Four of these run on each small indoor robot car, 80,000 a year, and the car turns by scrubbing them sideways. The hub is 27 mm across and 10.5 wide, with a ridge in its middle 29.6 across and 7 wide. The tyre has to go on by hand and stay on without glue.

Measured from the axle, the motor brackets hang down 6.5 mm and must clear the floor by 12, while the trim leaves 23 mm of room. The axle turns at 185 rpm, and the car should reach 0.35 m/s even when its cell sags by 4%. Each wheel carries 0.64 N, or 20 N when someone leans on the roof.

The clearance needs a radius of at least 18.5 mm, but at that size the car would reach only 0.34 m/s on a sagging cell. A 43 mm tyre gives 0.40 m/s, clears the brackets by 15 mm and leaves 1.5 mm to the trim.

Natural rubber grips smooth floors and stretches enough to mount. The beads are 26 mm in bore, so they sit 1 mm tight on the hub, and must stretch by 14% to pass the ridge. Their inner faces then lie against it.

The inside is hollow, with a 2.9 mm tread and 2.6 mm side walls, so the tyre gives under load. That hollow is wider than its mouth, so the tyre is pressed round a loose core and stretched off it. The tread is 17 mm wide, crowned by 1.2 mm and rounded at the shoulders, which eases the sideways scrub. Twenty wavy grooves, 1.7 mm wide and 1.2 mm deep, leave 1.7 mm of rubber below them at the middle.

CAD program (build123d, mm):

```python
"""Tyre. The axle lies along z, and z = 0 is the middle of the tread's width."""

from functools import cache
from build123d import *

SIDES = (1, -1)  # toward +z, toward -z
TYRE_D = 43
TYRE_W = 17
HUB_D = 27
HUB_W = 10.5
RIDGE_D, RIDGE_W = 29.6, 7
TREAD_T, TYRE_WALL, TYRE_MOUTH_D, TYRE_GRIP, TYRE_CROWN, TYRE_SHOULDER = 2.9, 2.6, 28.6, 1, 1.2, 2.6
GROOVES, GROOVE_W, GROOVE_DEPTH, GROOVE_WAVE = 20, 1.7, 1.2, 1.4


def tyre_body(cut):
    """The plain tyre, with its tread turned down by so much."""
    r, h = TYRE_D / 2 - cut, TYRE_W / 2 + cut
    with BuildPart(mode=Mode.PRIVATE) as part:
        with BuildSketch(Plane.XZ) as profile:
            with BuildLine():
                ThreePointArc((r - TYRE_CROWN, -h), (r, 0), (r - TYRE_CROWN, h))
                Polyline((r - TYRE_CROWN, h), (0, h), (0, -h), (r - TYRE_CROWN, -h))
            make_face()
            fillet(profile.vertices().group_by(Axis.X)[-1], TYRE_SHOULDER)
        revolve(axis=Axis.Z)
    return part.part


def tyre_room():
    """The bore, the beads' seats and the hollow of the tyre."""
    bead, inner, h = (HUB_D - TYRE_GRIP) / 2, TYRE_D / 2 - TREAD_T, TYRE_W / 2
    half = [(inner - 0.4, h - TYRE_WALL), (RIDGE_D / 2 + 1.4, h - TYRE_WALL), (RIDGE_D / 2 + 0.1, RIDGE_W / 2 - 0.25), (bead, RIDGE_W / 2 + 0.03),
            (bead, HUB_W / 2 - 0.6), (HUB_D / 2, HUB_W / 2), (TYRE_MOUTH_D / 2 - 0.3, h - 0.5), (TYRE_MOUTH_D / 2 + 0.3, h + 0.1), (0, h + 0.1)]
    with BuildPart(mode=Mode.PRIVATE) as part:
        with BuildSketch(Plane.XZ) as profile:
            Polygon((inner, 0), *half, *[(u, -z) for u, z in reversed(half)], align=None)
            fillet([v for v in profile.vertices() if abs(abs(v.Y) - half[0][1]) < 0.01], 1)
        revolve(axis=Axis.Z)
    return part.part


@cache
def tyre_skin():
    end = TYRE_W / 2 + 0.6
    with BuildPart(mode=Mode.PRIVATE) as groove:
        with BuildSketch(Plane.YZ.offset(TYRE_D / 2 - 4)):
            with BuildLine():
                for u in (-GROOVE_W / 2, GROOVE_W / 2):
                    for s in SIDES:
                        ThreePointArc((u, 0), (u + s * GROOVE_WAVE, s * end / 2), (u, s * end))
                for s in SIDES:
                    Line((-GROOVE_W / 2, s * end), (GROOVE_W / 2, s * end))
            make_face()
        extrude(amount=5, dir=(1, 0, 0))
        add(tyre_body(GROOVE_DEPTH), mode=Mode.SUBTRACT)
    with BuildPart(mode=Mode.PRIVATE) as skin:
        add(tyre_body(0))
        with PolarLocations(0, GROOVES, start_angle=180 / GROOVES):
            add(groove.part, mode=Mode.SUBTRACT)
    return skin.part


with BuildPart() as tyre:
    add(tyre_skin())
    add(tyre_room(), mode=Mode.SUBTRACT)

result = tyre.part
```
